The tool shaft of a small robot is turned by a nut, and this pulley turns the nut: 8 N m at peak, 333 rpm, both ways. Its belt is an HTD 5M, 15 mm wide, from a flanged 14-tooth pulley, and the ratio is 3:1. Heights are from the arm frame's underside. The belt's middle runs at 59. The nut is 38 mm across and ends at 59, with four M4 threads, 8 deep, on a 30 circle. A 20 mm shaft passes through it, sliding and turning. Fixed screw heads below reach up to 48, and another pulley turns above 70. The robot is built 500 times a year.

A ratio of 3:1 from 14 teeth makes 42, with an outside diameter of 65.7 mm. At 8 N m the belt pulls 8 / 0.0334 = 239 N.

Toothed bar in 6061 comes with the profile already on it, so the pulley is only turned, drilled and anodised. No gear cutting is needed for 500 a year.

It stands from 50 to 68, which leaves 2 mm to the screw heads below and 2 mm to the pulley above. The 18 mm face carries the 15 mm belt with 1.5 mm to spare at each side. It needs no flanges, as the small pulley guides the belt.

A 38 mm bore from below slips 9 mm over the nut and centres the pulley. The 9 mm web above it takes four M4 screws in counterbores 4.4 mm deep, so that their heads stay clear of the other pulley. Its 21 mm hole clears the shaft.

The model, in CadQuery:

```python
"""Spline pulley."""

import math
import cadquery as cq

CLEAR = {3: 3.4, 4: 4.5, 5: 5.5, 6: 6.6, 8: 9}  # ISO 273 medium
LEAD_IN = 0.5


def polar(r, angle):
    return r * math.cos(math.radians(angle)), r * math.sin(math.radians(angle))


SUNK_M4 = (7.6, 4.4)
NUT_D = 38
SPLINE_NUT_L = 59
SPLINE_CIRCLE = 30
SPLINE_PULLEY_Z = (50, 68)
PULLEY_BORE = 21


class Toothing:
    """A round tooth of ISO 13050 type H. land: from the belt's pitch line; groove: radius and depth; tip: the radius at the groove's mouth."""

    def __init__(self, pitch, land, groove, tip):
        self.pitch = pitch
        self.land = land
        self.groove = groove
        self.tip = tip

    def radius(self, teeth):
        return teeth * self.pitch / (2 * math.pi)

    def outside(self, teeth):
        return round(2 * (self.radius(teeth) - self.land), 2)


HTD_5M = Toothing(pitch=5, land=0.57, groove=(1.52, 2.16), tip=0.48)
TEETH = 42


def pulley_arcs(form, teeth):
    """A pulley's outline as arcs, each by its middle and end: tip, groove, tip and land of each tooth, with a groove on +x."""
    r, (round_r, depth) = form.outside(teeth) / 2, form.groove
    groove, reach = cq.Vector(r - depth + round_r, 0), round_r + form.tip
    angle = math.degrees(math.acos((groove.x ** 2 + (r - form.tip) ** 2 - reach ** 2) / (2 * groove.x * (r - form.tip))))
    tip, land = cq.Vector(*polar(r - form.tip, angle)), cq.Vector(*polar(r, angle))
    flank = groove + (tip - groove) * (round_r / reach)
    middle = tip + ((flank - tip) + (land - tip)).normalized() * form.tip

    # radius and angle of each point
    (flank_r, flank_a), (middle_r, middle_a) = [(p.Length, math.degrees(math.atan2(p.y, p.x))) for p in (flank, middle)]
    tooth = [
        ((middle_r, -middle_a), (flank_r, -flank_a)),
        ((r - depth, 0), (flank_r, flank_a)),
        ((middle_r, middle_a), (r, angle)),
        ((r, 180 / teeth), (r, 360 / teeth - angle)),
    ]
    return [[polar(p, a + 360 * k / teeth) for p, a in arc] for k in range(teeth) for arc in tooth]


def pulley_outline(form, teeth, z):
    arcs = pulley_arcs(form, teeth)
    outline = cq.Workplane("XY", origin=(0, 0, z)).moveTo(*arcs[-1][1])
    for middle, end in arcs:
        outline = outline.threePointArc(middle, end)
    return outline.close()


foot, top = SPLINE_PULLEY_Z

pulley = pulley_outline(HTD_5M, TEETH, foot).extrude(top - foot)

# bore, and the room for the spline nut with its lead-in
pulley = (
    pulley.faces(">Z").workplane(origin=(0, 0, top)).hole(PULLEY_BORE)
    .faces("<Z").workplane(origin=(0, 0, foot)).circle(NUT_D / 2).cutBlind(-(SPLINE_NUT_L - foot))
    .faces("<Z").edges(cq.selectors.NearestToPointSelector((0, 0, foot))).chamfer(LEAD_IN)
)

# screws
pulley = (
    pulley.faces(">Z").workplane(origin=(0, 0, top))
    .polarArray(SPLINE_CIRCLE / 2, 0, 360, 4)
    .cboreHole(CLEAR[4], *SUNK_M4)
)

result = pulley
```
